The lowest plate of a six-rotor cargo drone ties six arms together and carries what hangs below. Datum: the frame's centre, x to the side, y toward the tail; angles run from +x.

- Arms at 0, 60, 120, 180, 240 and 300°. On each centreline: M3 screws at radii 86 and 110 mm, and a pair at 60 mm, 13.5 mm to either side.
- M3 standoffs at (±19, -90) and (±18, 150).
- Circuit boards: M3 on a 30.5 mm square at the centre.
- Video transmitter: M2 on a 30.5 mm square about (0, 126). Its 25 mm fan has a 23 mm bore and draws from below.
- Plug holder: 2.8 mm pegs at (±26, 98).
- Servo lead: a grommet for a 6 mm hole at (0, -38.5).
- Air must reach openings in the plate above at 30, 150, 210 and 330°, radii 62 to 78 mm.
- Each arm may lift with 38 N at radius 275 mm.
- Low cost and mass; 500 a year.

This is a flat part with many holes and no need for depth, so I rout it from 2.5 mm phenolic laminate. It is light, cheap, and insulates under the boards.

An arm lifting with 38 N pries about its outer screw. Its root pushes on the plate with 38 x 165 / 50 = 125 N, right beside two screws, so thin sheet is enough.

The outline follows the screws: six lobes 26 mm wide, reaching 120 mm, with scallops between them. A 52 mm wide tail runs to y = 160 for the transmitter and rear standoffs.

Five tapered windows lie between the arms, from radius 53 to 80 mm. Four feed the air openings above; the fifth, toward the tail, saves mass. The fan gets a full 23 mm hole. M3 holes are 3.2 mm and M2 holes 2.2 mm. The peg holes are 3.2 mm too, so one drill serves both. Window corners of 4 mm let a 3 mm cutter run round without stopping.

The part in FreeCAD (millimetres):

```python
"""Bottom plate."""

from math import cos, radians, sin, sqrt

import FreeCAD as App
import Part
from FreeCAD import Vector

HEADINGS = (240, 180, 120, 60, 0, 300)  # rotors 1 to 6, clockwise from the front right
PLATE_T = 2.5
M2_CLEAR = 2.2
M3_CLEAR = 3.2
LOBE_R, LOBE_W, SCALLOP_R, NOSE_R, CORNER_R = 120, 26, 90, 102, 2.5
TAIL_W, TAIL_ROOT, TAIL_END, TAIL_FLARE = 52, 140, 160, (33, 122)
ROOT_U, ROOT_V, POST_U, LOBE_NUT_U = 60, 13.5, 86, 110
NOSE_POSTS = [(-19, -90), (19, -90)]
TAIL_Y, TAIL_POST_X = 150, 18
TAIL_POSTS = [(-TAIL_POST_X, TAIL_Y), (TAIL_POST_X, TAIL_Y)]
WIRE_HOLE_D, WIRE_HOLE_Y = 6, -38.5  # for the servo's lead
GAP_WINDOW, GAP_CORNER = [(53, 5), (80, 21)], 4  # lightening between the arms: radius, half width
AIR_WAYS = (30, 150, 210, 330)
ARM_BLEND = 20
STACK = 30.5
VTX_Y = 126
FAN_BORE = 23
XT60_Y = 98
PEG_X = 26


def polar(heading, u, v=0):
    """x, y of a point u out along a heading and v to its left."""
    a = radians(heading)
    return (u * cos(a) - v * sin(a), u * sin(a) + v * cos(a))


def mirrored(half):
    """A counter-clockwise outline from its half at +v."""
    return [(u, -v) for u, v in half] + half[::-1]


def square(side):
    return [(i * side / 2, j * side / 2) for i in (-1, 1) for j in (-1, 1)]


ROOT_HOLES = [polar(h, ROOT_U, v) for h in HEADINGS for v in (-ROOT_V, ROOT_V)]
POST_HOLES = [polar(h, POST_U) for h in HEADINGS]
LOBE_HOLES = [polar(h, LOBE_NUT_U) for h in HEADINGS]
VTX_SCREWS = [(x, VTX_Y + y) for x, y in square(STACK)]


def line(a, b):
    return Part.LineSegment(Vector(a[0], a[1], 0), Vector(b[0], b[1], 0)).toShape()


def arc(a, m, b):
    return Part.Arc(Vector(a[0], a[1], 0), Vector(m[0], m[1], 0), Vector(b[0], b[1], 0)).toShape()


def upright_edges(solid):
    """The edges through the plate's thickness."""
    return [e for e in solid.Edges if abs(e.CenterOfMass.z - PLATE_T / 2) < 0.01]


def tail_blend(a):
    """Start, middle and end of the arc that blends the flare from a into the tail's side at +x."""
    flare = arc(a, TAIL_FLARE, (TAIL_W / 2, TAIL_ROOT)).Curve
    x = TAIL_W / 2 + ARM_BLEND
    y = flare.Center.y - sqrt((flare.Radius - ARM_BLEND) ** 2 - (flare.Center.x - x) ** 2)
    center = Vector(x, y, 0)
    start = center + (center - flare.Center).normalize() * ARM_BLEND
    end = Vector(TAIL_W / 2, y, 0)
    middle = center + (start + end - center * 2).normalize() * ARM_BLEND
    return [(p.x, p.y) for p in (start, middle, end)]


def star():
    """The plate's blank: six lobes with scallops between them, a shallow nose and a tail."""
    edges = []
    for heading in range(0, 360, 60):
        a, b = polar(heading, LOBE_R, LOBE_W / 2), polar(heading + 60, LOBE_R, -LOBE_W / 2)
        edges.append(line(polar(heading, LOBE_R, -LOBE_W / 2), a))
        if heading == 60:
            right = tail_blend(a)
            left = [(-x, y) for x, y in reversed(right)]
            tail = [right[-1], (TAIL_W / 2, TAIL_END), (-TAIL_W / 2, TAIL_END), left[0]]
            edges += [arc(a, TAIL_FLARE, right[0]), arc(*right)]
            edges += [line(p, q) for p, q in zip(tail, tail[1:])]
            edges += [arc(*left), arc(left[-1], (-TAIL_FLARE[0], TAIL_FLARE[1]), b)]
        else:
            edges.append(arc(a, polar(heading + 30, NOSE_R if heading == 240 else SCALLOP_R), b))
    blank = Part.Face(Part.Wire(edges)).extrude(Vector(0, 0, PLATE_T))
    # all corners but the blends at the tail's root
    return blank.makeFillet(CORNER_R, [e for e in upright_edges(blank) if abs(e.CenterOfMass.y - TAIL_ROOT) > 5])


def gap_windows(ways, half):
    windows = []
    for way in ways:
        points = [Vector(*polar(way, u, v), 0) for u, v in mirrored(half)]
        window = Part.Face(Part.makePolygon(points + points[:1])).extrude(Vector(0, 0, PLATE_T))
        windows.append(window.makeFillet(GAP_CORNER, upright_edges(window)))
    return windows


def holes(diameter, places):
    return [Part.makeCylinder(diameter / 2, PLATE_T, Vector(x, y, 0)) for x, y in places]


cuts = gap_windows((*AIR_WAYS, 90), GAP_WINDOW)
cuts += holes(FAN_BORE, [(0, VTX_Y)])
cuts += holes(M3_CLEAR, [*ROOT_HOLES, *POST_HOLES, *LOBE_HOLES, *NOSE_POSTS, *TAIL_POSTS, *square(STACK), (-PEG_X, XT60_Y), (PEG_X, XT60_Y)])
cuts += holes(M2_CLEAR, VTX_SCREWS)
cuts += holes(WIRE_HOLE_D, [(0, WIRE_HOLE_Y)])

result = star().cut(cuts)
Part.show(result)
```
